Each of a quadcopter's four arms is a 16 mm carbon tube, held midway between two flat plates that stand 27 mm apart. Two of these parts, one above the tube and one below, must grip its inner end. Measured outward from the aircraft's centre, the tube begins at 56 mm and has a 3.05 mm cross hole at 67 mm, which is to fix its length and angle. Both plates have 3.4 mm holes at 58 and 70 mm, 11 mm to each side of the arm's axis, and one on the axis at 98.5 mm, in an ear 23 mm wide that ends at 106 mm. A hard landing pushes the arm up with 300 N at 214 mm and, by sideways drift, twists it or bends it further with 7.3 N m; the rotor lifts with 50 N at 290 mm. The aircraft works outdoors, and 2,400 parts are needed a year.

The landing decides the length. The part runs from 53 to 104 mm, almost to the ear's end, so the lever to the leg is 110 mm and the moment 33 N m, or 40 with drift along the arm. I mill it from 6061-T6, since a plastic clamp would creep under its bolts.

The inner 22 mm is a block 29 mm wide with four M3 bolt holes. Beyond it a collar only 22 mm wide follows the tube and fits the ear. It rises to a 10 mm flat that seats on the plate, with a threaded hole for the ear's screw.

Each half is 13 mm high, so 1 mm stays open between the two and the bolts grip the tube before the halves meet. At only 1 kN a bolt, friction of 0.15 holds 0.15 × 4,000 × 0.016 = 9.6 N m against the twist. A 2.98 mm hole takes a pressed 3 mm dowel for the tube's cross hole. Both halves have it, so one part serves above and below.

The part in FreeCAD (millimetres):

```python
"""Root clamp. Half of a split clamp, drawn as the upper one; the bore is the 16 mm tube's.
Its origin lies on the tube's axis, 53 mm out from the aircraft's centre; x points outward along the arm."""

import math
import FreeCAD as App
import Part
from FreeCAD import Vector

M3_CLEAR = 3.4
PLATE_GAP = 27
EAR_SCREW_R = 98.5
TUBE_D = 16
TUBE_FROM = 56
KEY_AT = 11
KEY_SEAT = 2.98
CLAMP_FROM, CLAMP_L, CLAMP_GAP = 53, 51, 1
KEY_X = TUBE_FROM + KEY_AT - CLAMP_FROM
CLAMP_BLOCK_L, CLAMP_BLOCK_W, CLAMP_CORNER = 22, 29, 3
CLAMP_BOLTS = [(x, y) for x in (5, 17) for y in (-11, 11)]
COLLAR_R, COLLAR_FLAT = 11, 10


def collar_section(x):
    """A round collar that rises to a flat seat for the plate."""
    foot, top = CLAMP_GAP / 2, PLATE_GAP / 2
    start, end = math.asin(foot / COLLAR_R), math.radians(48)
    angles = (start, (start + end) / 2, end)
    right = [Vector(x, COLLAR_R * math.cos(a), COLLAR_R * math.sin(a)) for a in angles]
    left = [Vector(x, -p.y, p.z) for p in reversed(right)]
    seat = [right[-1], Vector(x, COLLAR_FLAT / 2, top), Vector(x, -COLLAR_FLAT / 2, top), left[0]]
    edges = [Part.Arc(*right).toShape()]
    edges += [Part.LineSegment(a, b).toShape() for a, b in zip(seat, seat[1:])]
    edges += [Part.Arc(*left).toShape(), Part.LineSegment(left[-1], right[0]).toShape()]
    return Part.Face(Part.Wire(edges))


block = Part.makeBox(CLAMP_BLOCK_L, CLAMP_BLOCK_W, (PLATE_GAP - CLAMP_GAP) / 2,
                     Vector(0, -CLAMP_BLOCK_W / 2, CLAMP_GAP / 2))
corners = [e for e in block.Edges if e.CenterOfMass.x < 0.01 and e.BoundBox.ZLength > 1]
block = block.makeFillet(CLAMP_CORNER, corners)
collar = collar_section(CLAMP_BLOCK_L).extrude(Vector(CLAMP_L - CLAMP_BLOCK_L, 0, 0))
body = block.fuse(collar).removeSplitter()

bore = Part.makeCylinder(TUBE_D / 2, CLAMP_L)
bore.rotate(Vector(0, 0, 0), Vector(0, 1, 0), 90)
body = body.cut(bore)

for x, y in CLAMP_BOLTS:
    body = body.cut(Part.makeCylinder(M3_CLEAR / 2, PLATE_GAP, Vector(x, y, 0)))
body = body.cut(Part.makeCylinder(1.5, PLATE_GAP, Vector(EAR_SCREW_R - CLAMP_FROM, 0, 0)))
body = body.cut(Part.makeCylinder(KEY_SEAT / 2, PLATE_GAP, Vector(KEY_X, 0, 0)))

result = body
Part.show(result)
```
